Four arms, each 10 mm thick and set at 90 degrees, meet at the centre of a hovering vehicle, and this piece ties their lower edges together on top of the deck. From the centre (x, y in mm, arms along the axes), M5 screws enter each arm at 30, 65 and 100 mm, and 6 mm dowels stand at 47.5 and 82.5 mm. Four M5 screws at radius 28, on the 45 degree lines, bring up 1,030 N from the thruster. An inertial unit, 89 mm across, sits at (-66, 66) on two M5 screws at (-103, 29) and (-29, 103). Landing puts an estimated 7.5 kN along each arm's edge, which the dowels must carry without friction. One is made a year.

The forces run straight across from one arm to the opposite one, so the plate is a cross, with a sloping web in each quarter to keep the arms square. I cut it by laser from 5 mm 6061.

Each dowel takes half of 7.5 kN. In the plate that is 3,750 / (6 x 5) = 125 MPa of bearing. Across the inner dowel hole, where the full load passes, the plate is at least 25 mm wide and sees 7,500 / (19 x 5) = 79 MPa.

The dowel holes are drilled and reamed together with the arms, then opened to 6.02 mm for a push fit. Separate drilling could leave one dowel with the whole load.

One quarter is filled out to carry the inertial unit's two screws, with a 40 mm hole under the unit. The screw holes are 5.5 mm; those along the arms can be loose, because their screws only hold the plate on.

The model, in CadQuery:

```python
"""Hub plate."""

import math
import cadquery as cq

HUB_T, HUB_SCREWS, HUB_R, HUB_HALF, HUB_WEB, HUB_SEAT = 5, (30, 65, 100), 110, 10, 50, 44
DOWEL_D = 6
DOWEL_PLAY = 0.02
BOLT_CIRCLE = 56
IMU_AT, IMU_WIDTH = (-66, 66), 89
UNIT_FLANGE = 16
IMU_EAR = 40
CLEAR = {3: 3.4, 4: 4.5, 5: 5.5, 6: 6.6, 8: 8.4, 10: 10.5}
sin, cos = (lambda a, f=f: f(math.radians(a)) for f in (math.sin, math.cos))


def ring_of(radius, count, turn=0):
    return [(radius * cos(turn + 360 / count * k), radius * sin(turn + 360 / count * k)) for k in range(count)]


def point(place, x, y):
    return (place * cq.Location((x, y, 0))).toTuple()[0][:2]


SIDES = (1, -1)
BOLTS = ring_of(BOLT_CIRCLE / 2, 4, 45)
HUB_POINTS = [p for r in HUB_SCREWS for p in ring_of(r, 4)]
HUB_DOWELS = [(a + b) / 2 for a, b in zip(HUB_SCREWS, HUB_SCREWS[1:])]
DOWEL_POINTS = [p for r in HUB_DOWELS for p in ring_of(r, 4)]

IMU_SEAT = cq.Location((*IMU_AT, 0), (0, 0, 1), 135)
IMU_POINTS = [point(IMU_SEAT, 0, s * (IMU_WIDTH + UNIT_FLANGE) / 2) for s in SIDES]


def hub_outline(seat=False):
    """A cross with a web in each quarter; seat: the second quarter is filled out for the inertial unit."""
    points = []
    for k in range(4):
        web = [(HUB_R, HUB_SEAT), (HUB_SEAT, HUB_R)] if seat and k == 1 else [(HUB_R, HUB_HALF), (HUB_WEB, HUB_HALF), (HUB_HALF, HUB_WEB), (HUB_HALF, HUB_R)]
        points += [point(cq.Location((0, 0, 0), (0, 0, 1), 90 * k), x, y) for x, y in web]
    return points


result = (
    cq.Workplane("XY")
    .polyline(hub_outline(True))
    .close()
    .extrude(HUB_T)
    .edges("|Z")
    .fillet(6)
    .faces(">Z")
    .workplane(origin=(0, 0, 0))
    .tag("top")
    .pushPoints([tuple(0.8 * c for c in IMU_AT)])
    .hole(IMU_EAR)
    .workplaneFromTagged("top")
    .pushPoints(HUB_POINTS + BOLTS + IMU_POINTS)
    .hole(CLEAR[5])
    .workplaneFromTagged("top")
    .pushPoints(DOWEL_POINTS)
    .hole(DOWEL_D + DOWEL_PLAY)
)
```
